This wheel drives a shaft of a robot's wrist from a motor pinion of module 2 with 46 teeth, at 133 mm centres. The shaft asks up to 33 N m. Taking the rear face of the pinion's teeth as zero, the pinion is 14 mm wide. A second, larger wheel turns about the same axis from 17 mm on, and holds this one in two bearings, 45 × 68 × 12 mm, which fill the space from 23 to 47 mm. Three M5 screws with 15 mm washers retain those bearings. They sit on a radius of 39 mm behind this wheel and must be reached with it in place. Three M8 screws with 28 mm washers retain the larger wheel's own bearings. They sit on a radius of 60 mm, at 58 mm, and are put in from the rear through both wheels. The shaft's splines (module 0.8, 43 teeth) slide in from the front and end at 22 mm. Another pinion, 88 mm across and 135 mm from the axis, has to pass when its motor is removed. It runs in oil at 15 m/s. Quantity: 300 a year.

The centre distance asks for 87 teeth, since 2 × (87 + 46) / 2 = 133 mm. The tip radius is then 89 mm, and the other pinion passes with 135 − 44 − 89 = 2 mm to spare.

The tooth force is 32.9 / 0.087 = 378 N. On a face 13 mm wide that is about 33 MPa of bending, so tempered 42CrMo4 is ample without hardening. The teeth are hobbed last, and no quench moves them.

Six windows of 46 mm lighten the wheel. Each spans radii from 31 to 77 mm, so a 15 mm washer, which spans 31.5 to 46.5 mm, and its screw pass through. So do the 28 mm washers, which span 46 to 74 mm, and their screws: three windows serve each set. A rim of 7.5 mm remains below the teeth.

The hub carries both bearings on a 45 mm journal between a shoulder and a circlip. The splines are 20 mm long at the rear, and the bore ahead of them is opened to 37 mm so that the shaft slides in freely.

The model, in FreeCAD:

```python
"""J5 gear."""

import math
import FreeCAD as App
import Part
from FreeCAD import Vector

EDGE = 0.5  # chamfer of turned edges
SNUG = 0.01  # on a shaft under a bearing or a keyed hub, and off a bearing's seat
BACKLASH = 0.16
Z_AXIS = Vector(0, 0, 1)


def polar(r, angle):
    return Vector(r * math.cos(math.radians(angle)), r * math.sin(math.radians(angle)), 0)


def evenly(count, first=0):
    return [first + 360 * k / count for k in range(count)]


WRIST_MOTOR_X = 154
MOTOR_COLLAR = 15
GEAR_MODULE, GEAR_TEETH, GEAR_WIDTH = 2, 87, 13
PINION_Z0 = 12


def spun(*points):
    """A solid of revolution about z, through (r, z) points."""
    corners = [Vector(r, 0, z) for r, z in points]
    profile = Part.Face(Part.makePolygon(corners + corners[:1]))
    return profile.revolve(Vector(0, 0, 0), Z_AXIS, 360)


CLIP_GROOVE, CLIP_SLOT = 42.5, 1.85  # circlip for a 45 shaft
SPLINE_MODULE, SPLINE_TEETH, SPLINE_TIP = 0.8, 43, 35.8  # involute
SPLINE_PLAY = 0.02
SPLINE_BORE = SPLINE_MODULE * (SPLINE_TEETH - 1)


def half_tooth(module, teeth, r):
    """The angle from the middle of an involute tooth of 20 degrees to its flank, at this radius."""
    pitch_r = module * teeth / 2

    def involute(radius):
        pressure = math.acos(min(pitch_r * math.cos(math.radians(20)) / radius, 1))
        return math.degrees(math.tan(pressure) - pressure)

    return 90 / teeth - math.degrees(BACKLASH / 4 / pitch_r) + involute(pitch_r) - involute(r)


def spline_flanks():
    """Three points on each flank of a splined bore, in turn round it."""
    radii = [SPLINE_BORE / 2 - 0.1, (SPLINE_BORE + SPLINE_TIP) / 4, SPLINE_TIP / 2 + 0.05]
    flanks = []
    for tooth in evenly(SPLINE_TEETH):
        for side in (-1, 1):
            flanks.append([
                polar(r, tooth + side * (half_tooth(SPLINE_MODULE, SPLINE_TEETH, r) + math.degrees(SPLINE_PLAY / 2 / r)))
                for r in radii[::-side]
            ])
    return flanks


def spline_broach(length):
    flanks = spline_flanks()
    edges = []
    for flank, following in zip(flanks, flanks[1:] + flanks[:1]):
        edges.append(Part.Arc(*flank).toShape())
        edges.append(Part.LineSegment(flank[-1], following[0]).toShape())
    return Part.Face(Part.Wire(edges)).extrude(Vector(0, 0, length))


def tooth_gaps():
    """The gaps between involute teeth, one of the teeth on +x."""
    pitch_r = GEAR_MODULE * GEAR_TEETH / 2
    root_r, over_r = pitch_r - 1.25 * GEAR_MODULE, pitch_r + 1.2 * GEAR_MODULE

    def flank(side):
        points = []
        for k in range(5):
            r = root_r + (over_r - root_r) * k / 4
            half_gap = 180 / GEAR_TEETH - half_tooth(GEAR_MODULE, GEAR_TEETH, r)
            points.append(polar(r, 180 / GEAR_TEETH + side * half_gap))
        return points

    low, high = flank(-1), flank(1)
    low_curve, high_curve = Part.BSplineCurve(), Part.BSplineCurve()
    low_curve.interpolate(low)
    high_curve.interpolate(high)
    outline = Part.Wire([
        low_curve.toShape(),
        Part.LineSegment(low[-1], high[-1]).toShape(),
        high_curve.toShape(),
        Part.LineSegment(high[0], low[0]).toShape(),
    ])
    gap = Part.Face(outline).extrude(Vector(0, 0, GEAR_WIDTH))
    return [gap.rotated(Vector(0, 0, 0), Z_AXIS, a) for a in evenly(GEAR_TEETH)]


PINION_X = WRIST_MOTOR_X + MOTOR_COLLAR
J5_GEAR_X = PINION_X + PINION_Z0
BEARING_Z = 204 - J5_GEAR_X
SHOULDER_Z = 228 - J5_GEAR_X
HUB_END = 232.5 - J5_GEAR_X
SPLINE_END = 201 - J5_GEAR_X

tip_r = GEAR_MODULE * (GEAR_TEETH + 2) / 2
collar_r = 50 / 2
seat_r = (45 + SNUG) / 2
bore_r = SPLINE_BORE / 2
relief_r = 37 / 2

outside = spun(
    (0, 0),
    (tip_r - EDGE, 0),
    (tip_r, EDGE),
    (tip_r, GEAR_WIDTH - EDGE),
    (tip_r - EDGE, GEAR_WIDTH),
    (collar_r, GEAR_WIDTH),
    (collar_r, BEARING_Z - EDGE),
    (collar_r - EDGE, BEARING_Z),
    (seat_r, BEARING_Z),
    (seat_r, SHOULDER_Z),
    (CLIP_GROOVE / 2, SHOULDER_Z),
    (CLIP_GROOVE / 2, SHOULDER_Z + CLIP_SLOT),
    (seat_r, SHOULDER_Z + CLIP_SLOT),
    (seat_r, HUB_END - EDGE),
    (seat_r - EDGE, HUB_END),
    (0, HUB_END),
)
# The seam of the blank lies on -x, in a gap between teeth
outside = outside.rotated(Vector(0, 0, 0), Z_AXIS, 180)

bore = spun(
    (0, 0),
    (bore_r + EDGE, 0),
    (bore_r, EDGE),
    (bore_r, SPLINE_END - EDGE),
    (bore_r + EDGE, SPLINE_END),
    (relief_r, SPLINE_END),
    (relief_r, HUB_END - EDGE),
    (relief_r + EDGE, HUB_END),
    (0, HUB_END),
)

# They lighten the wheel, and let the screws and washers that retain the bearings pass, with their key.
windows = [
    Part.makeCylinder(46 / 2, GEAR_WIDTH + 1, polar(108 / 2, a) + Vector(0, 0, -0.5))
    for a in evenly(6)
]

wheel = outside.cut(bore)
wheel = wheel.cut(windows)
wheel = wheel.cut(spline_broach(HUB_END))
result = wheel.cut(tooth_gaps())
Part.show(result)
```
